The head of a 96-channel pipetting machine hangs on two arms. Behind the machine's column a plate joins these arms to four rail carriages and to the lift drive. That plate is wanted, 200 times a year.

Datum: the middle of the four carriages, on their mounting faces, with the head at rest.

- Carriages: centres at x ±40, z ±38.5; 32 mm wide, M3 holes 25 mm apart across and 20 mm along, 4 mm deep.
- Arms: 6 mm thick, inner faces 124 mm apart, from z -51 to +49, ending 12 mm behind the datum.
- Drive block: 56 mm wide, 30 mm high, bolted to the back, centred at z -38.5; four M6 screws at x ±18, z -46 and -31.
- Fixed stops at z -123 and +101; the plate itself meets them after 62 mm down and 40 mm up.
- Load: 1,000 N up at the head's axis, 100 mm in front of the datum.
- The head must come out square to the left carriages without adjusting.

The stops are 224 mm apart and the travel is 102 mm, so the plate is 122 mm high. It is 124 mm wide to fill the space between the arms, and 12 mm thick to end flush with them. I mill it from 6061-T6 and anodise it.

Each arm is held by four M6 screws in the plate's edge, with 3 mm of metal either side of the thread. Two 5 mm dowels per arm stand 77 mm apart. If the screws slipped, each dowel would carry 500 x 106 / 77 = 688 N across and 250 N up, or 37 MPa of shear.

Two more dowels stand out in front at x = -21.5 and touch the inner edges of the left carriages. They square the head to that rail.

The 16 carriage screws sit in counterbores 3.5 mm deep, which hide their 3 mm heads. Four of them lie partly under the drive block, which could not seat on proud heads.

The part in build123d (millimetres):

```python
"""Lift plate. The origin is the middle of its underside, 6 mm behind the brief's datum and 61 mm below it; y points to the back, z up."""

import itertools
import math
from collections import namedtuple
from build123d import *

UP, DOWN, FRONT, BACK, RIGHT, LEFT = (0, 0, 1), (0, 0, -1), (0, -1, 0), (0, 1, 0), (1, 0, 0), (-1, 0, 0)
STANDING, HANGING = (Align.CENTER, Align.CENTER, Align.MIN), (Align.CENTER, Align.CENTER, Align.MAX)


def pair(half, about=0):
    return [about - half, about + half]


def row(pitch, count, about=0):
    return [about + pitch * (k - (count - 1) / 2) for k in range(count)]


def about_each(half, middles):
    return [v for middle in middles for v in pair(half, middle)]


def grid(*axes):
    return list(itertools.product(*axes))


def facing(at, way):
    """A place whose z axis points that way."""
    return Plane(at, x_dir=BACK if way[0] else RIGHT, z_dir=way).location


FOOT_H = 4
PLINTH_T = 15
FLOOR = FOOT_H + PLINTH_T
BODY_W, BODY_BACK = 252, 160
FACE_Y = 76
COLUMN_T = 8
COLUMN_BACK = FACE_Y + COLUMN_T
SHEET = 1.5
PLATE = 12
COVER_PLAY = 0.3
RIB_D, BRIDGE_D, RIB_X = 66, 72, BODY_W / 2 - SHEET - COVER_PLAY - PLATE / 2  # ribs, bridge and tie
RIB_Y = COLUMN_BACK + RIB_D / 2  # the ribs end short of the rear cover's bends, so that its flanges can spring
SPAN = 2 * RIB_X - PLATE
DOWEL_D = 5  # dowels square the head to the deck
DOWEL_TIGHT, DOWEL_FREE = pair(0.02, DOWEL_D)
Guide = namedtuple("Guide", "width height length pitch holes screw car_w car_l top gap across along thread")
LIFT_GUIDE = Guide(15, 10, 222, 40, 6, 3, 32, 42, 16, 4, 25, 20, 4)
CROSS_GUIDE = Guide(12, 8, 95, 25, 4, 3, 27, 45, 13, 3, 20, 20, 3.5)
DECK_GUIDE = Guide(24, 8.5, 694, 40, 17, 4, 40, 46, 14, 3.4, 28, 15, 3.6)
RAIL_SINK = 4.5
Motor = namedtuple("Motor", "size length pilot pilot_h holes shaft reach")
LIFT_MOTOR, PUMP_MOTOR = Motor(56.4, 110, 38.1, 1.6, 47.14, 10, 315), Motor(56.4, 90, 38.1, 1.6, 47.14, 10, 65)
DECK_MOTOR, CROSS_MOTOR = Motor(42.3, 40, 22, 2, 31, 5, 24), Motor(42.3, 34, 22, 2, 31, 8, 40)
MOTOR_EAR = 5
Nut = namedtuple("Nut", "bore body length flange thick holes screw")
NUT_10, NUT_8, BALL_NUT = Nut(10, 14, 20, 30, 5, 15.6, 4), Nut(8, 10.2, 15, 22, 3.5, 11.3, 3), Nut(10, 18, 28, 36, 5, 19.8, 4)
DECK_AT = Vector(0, 0, 84)
DECK_TRAVEL = 280
DECK_CARS = pair(44)
CHANNEL_DEPTH = 9
BUMPER_D, BUMPER_H, BUMPER_Y = 8, 6, 16
BUMPER_X = DECK_CARS[1] + DECK_TRAVEL + (DECK_GUIDE.car_l + BUMPER_D) / 2
DECK_RAIL_Z = DECK_AT.Z + CHANNEL_DEPTH
MODULE = 1
TEETH = 18
PINION_Y = 25
RACK_W = 12
RACK_H = 8
RACK_AT = Vector(0, PINION_Y + MODULE * TEETH / 2, DECK_RAIL_Z - RACK_H)
CHANNEL_BACK = RACK_AT.Y - MODULE + RACK_W
CAR_SEAT_DEPTH = 1
SADDLE_TOP = DECK_RAIL_Z - DECK_GUIDE.top + CAR_SEAT_DEPTH
SADDLE_AT = Vector(0, -6, SADDLE_TOP - PLATE)
RISER_X = 80
RISER_L = 96
RISER_TOP = SADDLE_AT.Z - CROSS_GUIDE.top
CROSS_T = 8
CROSS_AT = Vector(0, -(RISER_L + CROSS_T) / 2, FLOOR + 1)
CROSS_MOTOR_AT = Vector(-46, CROSS_AT.Y - CROSS_T / 2, 42)
LUG_AT = Vector(CROSS_MOTOR_AT.X, -28, 29)
CROSS_NUT_AT = Vector(LUG_AT.X, LUG_AT.Y - PLATE / 2, CROSS_MOTOR_AT.Z)
DRIP_T = 2
DRIP_FALL = 1
LIFT_DOWN = 62
LIFT_UP = 40
LIFT_RAIL_X, LIFT_RAIL_Z, LIFT_H = 40, 354, 122
LIFT_AT = Vector(0, COLUMN_BACK + LIFT_GUIDE.top + PLATE / 2, 304)
LIFT_CARS = pair(38.5, LIFT_AT.Z + LIFT_H / 2)
BRIDGE_AT = Vector(0, COLUMN_BACK + BRIDGE_D / 2, LIFT_AT.Z - LIFT_DOWN - PLATE)
TIE_D = 34
DUCTS = {"hood": -88, "low volts": -56, "mains": 56}
TIE_AT = Vector(0, COLUMN_BACK + TIE_D / 2, LIFT_AT.Z + LIFT_H + LIFT_UP)
NUT_BLOCK_D = 32
NUT_BLOCK_H = 30
NUT_BLOCK_AT = Vector(0, LIFT_AT.Y + (PLATE + NUT_BLOCK_D) / 2, LIFT_CARS[0] - NUT_BLOCK_H / 2)
CELL_H = 20
CELL_AT = NUT_BLOCK_AT + (0, 0, NUT_BLOCK_H)
LIFT_NUT_AT = CELL_AT + (0, 0, CELL_H)
LIFT_MOTOR_AT = Vector(0, NUT_BLOCK_AT.Y, BRIDGE_AT.Z)
HEAD_W = 124
HEAD_D = 90
BLOCK_H = 35
CHEEK_T = 6
HEAD_SHEET = 4
BLOCK_AT = Vector(0, 0, 220)
DRAW, BLOW_OUT, EJECT = 18, 2, 6
SEAL_AT = BLOCK_AT + (0, 0, BLOCK_H)
DRIVE_T = 8
YOKE_T = 18
DRIVE_AT = SEAL_AT + (0, 0, PLATE + BLOW_OUT + EJECT)
YOKE_AT = DRIVE_AT + (0, 0, DRIVE_T)
POST_H = 14
POST_AT = YOKE_AT + (0, 0, YOKE_T)
PUMP_NUT_AT = POST_AT + (0, 0, POST_H)
TOP_AT = PUMP_NUT_AT + (0, 0, BALL_NUT.length + DRAW)
PUMP_MOTOR_AT = TOP_AT + (0, 0, PLATE)
RODS = pair(45)
BUSH_FLANGE = (25, 40, 6)
BUSH_HOLES = 29
WALL = 3
LEAN = 14.5
HOOD_FACE = Plane((0, -111, 322), x_dir=RIGHT, z_dir=(0, -math.cos(math.radians(LEAN)), math.sin(math.radians(LEAN))))
SILL_X = 102
TRIM_Z = 246
LIGHT_Y = 29
BOARD_T, STANDOFF_H = 1.6, 8
CONTROLLER_HOLES = grid(row(75, 3), pair(35))
CONTROLLER = Plane((-70, COLUMN_BACK + STANDOFF_H, 142), x_dir=UP, z_dir=BACK)
LIGHT_BOARD_HOLES = grid(pair(62), [0])
LIGHT_BOARD = HOOD_FACE.shift_origin(HOOD_FACE.from_local_coords((0, LIGHT_Y, 0))).offset(5)
SUPPLY_EAR = (10, 3)
SUPPLY_AT = Plane((SPAN / 2, RIB_Y, 365), x_dir=DOWN, z_dir=LEFT)  # on the right rib, high above all liquid
INLET_AT = Vector(70, BODY_BACK, 100)
INLET_FLANGE = (50, 58, 3)
EARTH_Y, EARTH_ZS, TAG_T = 120, row(16, 4, 170), 0.8  # a screw each for the leads of inlet, supply, rear cover and column plate
COLUMN_EARTH_AT = Vector(100, COLUMN_BACK, 60)
CLIP_FOOT = 1.5
CLIP_REACH = 9
PITCH = {3: 0.5, 4: 0.7, 5: 0.8, 6: 1}
CLEARANCE = {2.9: 3.4, 3: 3.4, 3.5: 4, 4: 4.5, 5: 5.5, 6: 6.6}
COUNTERBORE = {2.9: 6.5, 3: 6.5, 3.5: 8, 4: 8, 5: 10, 6: 11}
CAP, BUTTON, SUNK, TAPPING, DOWEL = "ISO4762", "ISO7380", "ISO10642", "TAPPING", "ISO2338"
HEADS = {CAP: {3: (5.5, 3), 4: (7, 4), 5: (8.5, 5), 6: (10, 6)}, BUTTON: {3: (5.7, 1.65)},
         SUNK: {3: (6.72, 1.86), 4: (8.96, 2.48), 5: (11.2, 3.1)}, TAPPING: {2.9: (5.5, 2.4), 3.5: (6.6, 2.9)}}
DRILL_POINT = 0.3
Screws = namedtuple("Screws", "kind d length places")


def screws(kind, d, length, way, xs, ys, zs):
    """A pattern of screws whose heads look that way; with no way, outward to each side."""
    return Screws(kind, d, length, [facing(p, way or (RIGHT if p[0] > 0 else LEFT)) for p in grid(xs, ys, zs)])


def on_plane(kind, d, length, plane, spots):
    return Screws(kind, d, length, [plane.location * Pos(spot) for spot in spots])


def rail_holes(guide, about=0):
    return row(guide.pitch, guide.holes, about)


RIB_SIDES, CHEEK_SIDES = pair(RIB_X + PLATE / 2), pair(HEAD_W / 2 + CHEEK_T)
SCREWS = {
    "Rib screw": screws(CAP, 6, 20, DOWN, pair(RIB_X), pair(21, RIB_Y + 2), [FOOT_H + 7]),
    "Column screw": screws(SUNK, 5, 20, FRONT, pair(RIB_X), [FACE_Y], [48, 68, 290, 370, 450]),
    "Bridge screw": screws(SUNK, 5, 25, None, RIB_SIDES, row(24, 3, RIB_Y), [BRIDGE_AT.Z + PLATE / 2]),
    "Tie screw": screws(SUNK, 5, 25, None, RIB_SIDES, pair(10, TIE_AT.Y), [TIE_AT.Z + PLATE / 2]),
    "Lift rail screw": screws(CAP, 3, 12, BACK, pair(LIFT_RAIL_X), [COLUMN_BACK + LIFT_GUIDE.height - RAIL_SINK], rail_holes(LIFT_GUIDE, LIFT_RAIL_Z)),
    "Lift plate screw": screws(CAP, 3, 12, BACK, about_each(LIFT_GUIDE.across / 2, pair(LIFT_RAIL_X)), [LIFT_AT.Y + 2.5], about_each(LIFT_GUIDE.along / 2, LIFT_CARS)),
    "Nut block screw": screws(CAP, 6, 40, BACK, pair(18), [NUT_BLOCK_AT.Y + NUT_BLOCK_D / 2 - 3], pair(7.5, LIFT_CARS[0])),
    "Load cell screw": screws(CAP, 4, 35, DOWN, pair(NUT_10.holes / 2), pair(NUT_10.holes / 2, CELL_AT.Y), [NUT_BLOCK_AT.Z]),
    "Lift nut screw": screws(CAP, 4, 12, UP, pair(NUT_10.holes / 2), pair(NUT_10.holes / 2, LIFT_NUT_AT.Y), [LIFT_NUT_AT.Z + NUT_10.thick]),
    "Lift motor screw": screws(CAP, 4, 14, DOWN, pair(LIFT_MOTOR.holes / 2), pair(LIFT_MOTOR.holes / 2, LIFT_MOTOR_AT.Y), [LIFT_MOTOR_AT.Z - MOTOR_EAR]),
    "Arm screw": screws(CAP, 6, 20, None, CHEEK_SIDES, [LIFT_AT.Y], row(12, 4, sum(LIFT_CARS) / 2)),
    "Cheek screw": screws(SUNK, 5, 16, None, CHEEK_SIDES, pair(38), [SEAL_AT.Z + PLATE / 2, TOP_AT.Z + PLATE / 2]),
    "Block screw": screws(SUNK, 4, 20, UP, row(36, 3), pair(40), [SEAL_AT.Z + PLATE]),
    "Yoke screw": screws(SUNK, 4, 25, UP, row(36, 3), pair(39), [POST_AT.Z]),
    "Pump nut screw": screws(CAP, 4, 25, UP, pair(BALL_NUT.holes / 2), pair(BALL_NUT.holes / 2), [PUMP_NUT_AT.Z + BALL_NUT.thick]),
    "Pump motor screw": screws(CAP, 4, 14, UP, pair(PUMP_MOTOR.holes / 2), pair(PUMP_MOTOR.holes / 2), [PUMP_MOTOR_AT.Z + MOTOR_EAR]),
    "Bush screw": screws(CAP, 4, 14, UP, RODS, pair(BUSH_HOLES / 2), [PUMP_MOTOR_AT.Z + BUSH_FLANGE[2]]),
    "Head front screw": screws(BUTTON, 3, 10, FRONT, pair(18), [-HEAD_D / 2 - HEAD_SHEET], [SEAL_AT.Z + PLATE / 2, TOP_AT.Z + PLATE / 2]),
    "Head back screw": screws(BUTTON, 3, 10, BACK, pair(18), [HEAD_D / 2 + HEAD_SHEET], [SEAL_AT.Z + PLATE / 2, TOP_AT.Z + PLATE / 2]),
    "Riser screw": screws(CAP, 5, 20, DOWN, pair(RISER_X), pair(24), [FOOT_H + 6]),
    "Cross plate screw": screws(CAP, 5, 16, FRONT, pair(RISER_X), [CROSS_MOTOR_AT.Y], pair(9, 37)),
    "Cross rail screw": screws(CAP, 3, 8, UP, pair(RISER_X), rail_holes(CROSS_GUIDE), [RISER_TOP + CROSS_GUIDE.height - RAIL_SINK]),
    "Cross motor screw": screws(CAP, 3, 12, BACK, pair(CROSS_MOTOR.holes / 2, CROSS_MOTOR_AT.X), [-RISER_L / 2], pair(CROSS_MOTOR.holes / 2, CROSS_MOTOR_AT.Z)),
    "Cross nut screw": screws(CAP, 3, 10, FRONT, pair(NUT_8.holes / 2, CROSS_NUT_AT.X), [CROSS_NUT_AT.Y - NUT_8.thick], pair(NUT_8.holes / 2, CROSS_NUT_AT.Z)),
    "Lug screw": screws(CAP, 4, 16, UP, pair(9, LUG_AT.X), [LUG_AT.Y], [SADDLE_TOP - 4.5]),
    "Saddle screw": screws(CAP, 3, 10, UP, about_each(CROSS_GUIDE.across / 2, pair(RISER_X)), pair(CROSS_GUIDE.along / 2), [SADDLE_TOP - 5]),
    "Deck motor screw": screws(CAP, 3, 12, UP, pair(DECK_MOTOR.holes / 2), pair(DECK_MOTOR.holes / 2, PINION_Y), [SADDLE_TOP - 3.5]),
    "Deck carriage screw": screws(CAP, 3, 10, DOWN, about_each(DECK_GUIDE.along / 2, DECK_CARS), pair(DECK_GUIDE.across / 2), [SADDLE_AT.Z + 4]),
    "Deck rail screw": screws(CAP, 4, 8, DOWN, rail_holes(DECK_GUIDE), [0], [DECK_RAIL_Z - DECK_GUIDE.height + RAIL_SINK]),
    "Rack screw": screws(CAP, 3, 8, DOWN, row(138, 5), [CHANNEL_BACK - 5], [RACK_AT.Z + 4]),
    "Bumper screw": screws(BUTTON, 3, 12, DOWN, pair(BUMPER_X), [BUMPER_Y], [DECK_RAIL_Z - BUMPER_H]),
    "Drip plate screw": screws(SUNK, 3, 10, UP, pair(86), pair(40), [SADDLE_TOP + DRIP_T + DRIP_FALL]),
    "Base cover screw": screws(CAP, 4, 16, DOWN, pair(112), [-78, 56], [FOOT_H + 6]),
    "Hood screw": screws(CAP, 4, 16, BACK, pair(SILL_X), [COLUMN_BACK], [270, 517]),
    "Trim screw": screws(TAPPING, 3.5, 19, DOWN, pair(SILL_X), [-44, 54], [TRIM_Z + 7]),
    "Rear cover screw": screws(BUTTON, 3, 8, None, pair(BODY_W / 2), [90], [29, 273]),
    "Cap screw": screws(BUTTON, 3, 8, None, pair(BODY_W / 2), [90], [517]),
    "Cradle screw": on_plane(TAPPING, 3.5, 13, Plane(HOOD_FACE.offset(-WALL).origin, RIGHT, -HOOD_FACE.z_dir), grid(pair(78), [-22, -52])),
    "Light board screw": on_plane(TAPPING, 2.9, 9.5, Plane(LIGHT_BOARD.origin, RIGHT, -LIGHT_BOARD.z_dir), LIGHT_BOARD_HOLES),
    "Controller screw": on_plane(CAP, 3, 6, CONTROLLER.offset(BOARD_T), CONTROLLER_HOLES),
    "Supply screw": on_plane(CAP, 3, 10, SUPPLY_AT.offset(SUPPLY_EAR[1]), grid(pair(92), pair(20))),
    "Inlet screw": screws(SUNK, 3, 10, BACK, pair(20, INLET_AT.X), [BODY_BACK + INLET_FLANGE[2]], [INLET_AT.Z]),
    "Earth screw": screws(CAP, 4, 10, LEFT, [SPAN / 2 - TAG_T], [EARTH_Y], EARTH_ZS),
    "Column earth screw": screws(CAP, 4, 8, BACK, [COLUMN_EARTH_AT.X], [COLUMN_BACK + TAG_T], [COLUMN_EARTH_AT.Z]),
    "Head clip screw": screws(BUTTON, 3, 6, LEFT, [CHEEK_SIDES[0] - CLIP_FOOT], [24], [385]),
    "Column clip screw": screws(BUTTON, 3, 6, FRONT, [CLIP_REACH + DUCTS["hood"]], [FACE_Y - CLIP_FOOT], [430]),
    # Dowels stand on their inner ends; the left lift rail and its carriages lie against theirs
    "Rib dowel": screws(DOWEL, DOWEL_D, 20, DOWN, pair(RIB_X), [RIB_Y + 2], [FLOOR + 8]),
    "Riser dowel": screws(DOWEL, DOWEL_D, 20, DOWN, pair(RISER_X), [0], [FLOOR + 8]),
    "Rail dowel": screws(DOWEL, DOWEL_D, 10, BACK, [(LIFT_GUIDE.width + DOWEL_D) / 2 - LIFT_RAIL_X], [FACE_Y], pair(80, LIFT_RAIL_Z)),
    "Carriage dowel": screws(DOWEL, DOWEL_D, 14, FRONT, [(LIFT_GUIDE.car_w + DOWEL_D) / 2 - LIFT_RAIL_X], [LIFT_AT.Y + 4], LIFT_CARS),
    "Arm dowel": screws(DOWEL, DOWEL_D, 20, None, pair(HEAD_W / 2 - 9), [LIFT_AT.Y], LIFT_CARS),
}


def seats(at, name):
    """The places of a pattern of screws, seen from a piece that stands at `at`."""
    origin = at.location if isinstance(at, Plane) else Pos(at)
    return Locations(*(origin.inverse() * place for place in SCREWS[name].places))


def sink(d, depth):
    Cylinder(d / 2, depth, align=HANGING, mode=Mode.SUBTRACT)


def clear(at, *names):
    """Clearance holes, with the counterbore or countersink that the heads need."""
    for name in names:
        kind, d, length, _ = SCREWS[name]
        with seats(at, name):
            sink(CLEARANCE[d], length)
            if kind == SUNK:
                head, high = HEADS[SUNK][d]
                Cone(d / 2, head / 2, high, align=HANGING, mode=Mode.SUBTRACT)
            else:
                Cylinder(COUNTERBORE[d] / 2, 8, align=STANDING, mode=Mode.SUBTRACT)


def tap(at, *names, through=False):
    """Tapped holes, 1.5 pitches deeper than the screws reach."""
    for name in names:
        _, d, length, _ = SCREWS[name]
        with seats(at, name):
            sink(d, length + (10 if through else 1.5 * PITCH[d]))


def ream(at, d, *names, through=True):
    """Dowel holes; blind ones go 1 past the pin, and end in the drill's point."""
    beyond = PLATE if through else 1
    for name in names:
        with seats(at, name), Locations((0, 0, -beyond)):
            Cylinder(d / 2, beyond + SCREWS[name].length + PLATE, align=STANDING, mode=Mode.SUBTRACT)
            Cone(0, d / 2, DRILL_POINT * d, align=HANGING, mode=Mode.SUBTRACT)


with BuildPart() as plate:
    Box(HEAD_W, PLATE, LIFT_H, align=STANDING)
    clear(LIFT_AT, "Lift plate screw")
    tap(LIFT_AT, "Arm screw")
    tap(LIFT_AT, "Nut block screw", through=True)
    ream(LIFT_AT, DOWEL_TIGHT, "Carriage dowel")
    ream(LIFT_AT, DOWEL_TIGHT, "Arm dowel", through=False)

result = plate.part
```
